A telescoping rack rail needs a lower guide for its slider, on the outer face of the rail's upright web. Datum: that face, the web's rear end and the rail's underside, in mm.

Fourteen countersunk M3 screws come through the web 6 above the underside, the first 30 from the rear end, at 42 pitch. They reach 3.15 beyond the face.

The slider's lower edge runs 12 above the underside and spans 0.2 to 10.2 out from the face. It needs 0.4 of sideways play in all. A catch on its front end passes 10.4 to 11.9 out, no lower than 22.5.

The slider's front end presses 298 to 588 from the web's rear end, with up to 261 N down and 152 N outward, shared with the track's upper edge. Room along the web is 610; your rear end stops the slider. One part should serve mirror-image rails: 16,000 a year, dry rooms.

A Z section does the job: a foot on the web, a step for the slider to run on, and a lip that keeps it in. The lip's inner face stands 10.4 mm out, which gives the 0.4 mm of play, and its top at 20.5 mm passes 2 mm under the catch.

The slider's middle presses 4.45 mm out from the foot's middle. Spread over one screw pitch, that is 261 × 4.45 / (42 × 1.5² / 6) = 74 MPa. Half the outward force, at the lip's edge, adds 76 × 14.5 / 15.75 = 70 MPa. The softest DC01 yields at 140 MPa, which the foot's skin just passes at 144 MPa. Flat sheet bends right through only at 1.5 times its first yield, here 210 MPa, so 1.5 mm DC01 is enough.

Plain sheet would give an M3 screw only three turns of thread. Collars drawn 0.8 mm high raise that to four and a half.

It is 606 mm long with symmetrical holes, so turned end for end it fits the other hand. At 16,000 a year, one progressive die should pay for itself. Zinc plating follows.

CAD program (FreeCAD, mm):

```python
"""Guide strip. x runs from the web's rear end and z up from the rail's underside; the web's outer face is at y = 1.5."""

import math

import FreeCAD as App
import Part
from FreeCAD import Vector

SHEET_T = 1.5
CORNER_R = 1
FOLD_LENGTH = 606  # the strip's length
PLAY = 0.4  # in the track, sideways and upward
HEM_R = 3.5  # inside radius of the folds that make the slider 10 deep
STRIP_R = 0.75  # inside
STRIP_FOOT_Z = 2
STRIP_STEP_Z = 12
STRIP_LIP_Z = 20.5
COLLAR_HEIGHT = 0.8  # with the sheet, 2.3 of thread
SCREW_COUNT = 14
SCREW_PITCH = 42
SCREW_Z = 6
SCREW_D = 3
SCREW_XS = [FOLD_LENGTH / 2 + (i - (SCREW_COUNT - 1) / 2) * SCREW_PITCH for i in range(SCREW_COUNT)]
TRACK_WIDTH = 2 * (HEM_R + SHEET_T) + PLAY
LIP_Y = SHEET_T + TRACK_WIDTH


def line(start, end):
    """Straight edge between two (y, z) points."""
    return Part.makeLine(Vector(0, *start), Vector(0, *end))


def bend(start, corner, end):
    """Quarter circle between two (y, z) points, rounding the corner."""
    k = 1 - math.sqrt(0.5)
    middle = [c + k * (s + e - 2 * c) for s, c, e in zip(start, corner, end)]
    return Part.Arc(Vector(0, *start), Vector(0, *middle), Vector(0, *end)).toShape()


def strip_section():
    """Section of the guide strip: foot, step, lip."""
    t = SHEET_T
    inner, outer = STRIP_R, STRIP_R + t
    top, under = STRIP_STEP_Z, STRIP_STEP_Z - t
    back = LIP_Y + t
    edges = [
        line((t, STRIP_FOOT_Z), (t, top - outer)),
        bend((t, top - outer), (t, top), (t + outer, top)),
        line((t + outer, top), (LIP_Y - inner, top)),
        bend((LIP_Y - inner, top), (LIP_Y, top), (LIP_Y, top + inner)),
        line((LIP_Y, top + inner), (LIP_Y, STRIP_LIP_Z)),
        line((LIP_Y, STRIP_LIP_Z), (back, STRIP_LIP_Z)),
        line((back, STRIP_LIP_Z), (back, under + outer)),
        bend((back, under + outer), (back, under), (back - outer, under)),
        line((back - outer, under), (2 * t + inner, under)),
        bend((2 * t + inner, under), (2 * t, under), (2 * t, under - inner)),
        line((2 * t, under - inner), (2 * t, STRIP_FOOT_Z)),
        line((2 * t, STRIP_FOOT_Z), (t, STRIP_FOOT_Z)),
    ]
    return Part.Face(Part.Wire(edges))


t = SHEET_T
strip = strip_section().extrude(Vector(FOLD_LENGTH, 0, 0))
lip_corners = [
    e for e in strip.Edges if e.BoundBox.ZMin > STRIP_LIP_Z - 0.1 and e.BoundBox.XLength < 0.1
]
strip = strip.makeFillet(CORNER_R, lip_corners)

# Drawn collars, tapped M3 in the die; the tap is a 6G one to leave room for the zinc
along_y = Vector(0, 1, 0)
collars = [
    Part.makeCylinder((SCREW_D + t) / 2, COLLAR_HEIGHT, Vector(x, 2 * t, SCREW_Z), along_y)
    for x in SCREW_XS
]
holes = [
    Part.makeCylinder(SCREW_D / 2, t + COLLAR_HEIGHT, Vector(x, t, SCREW_Z), along_y)
    for x in SCREW_XS
]

result = strip.multiFuse(collars).cut(Part.makeCompound(holes)).removeSplitter()
Part.show(result)
```
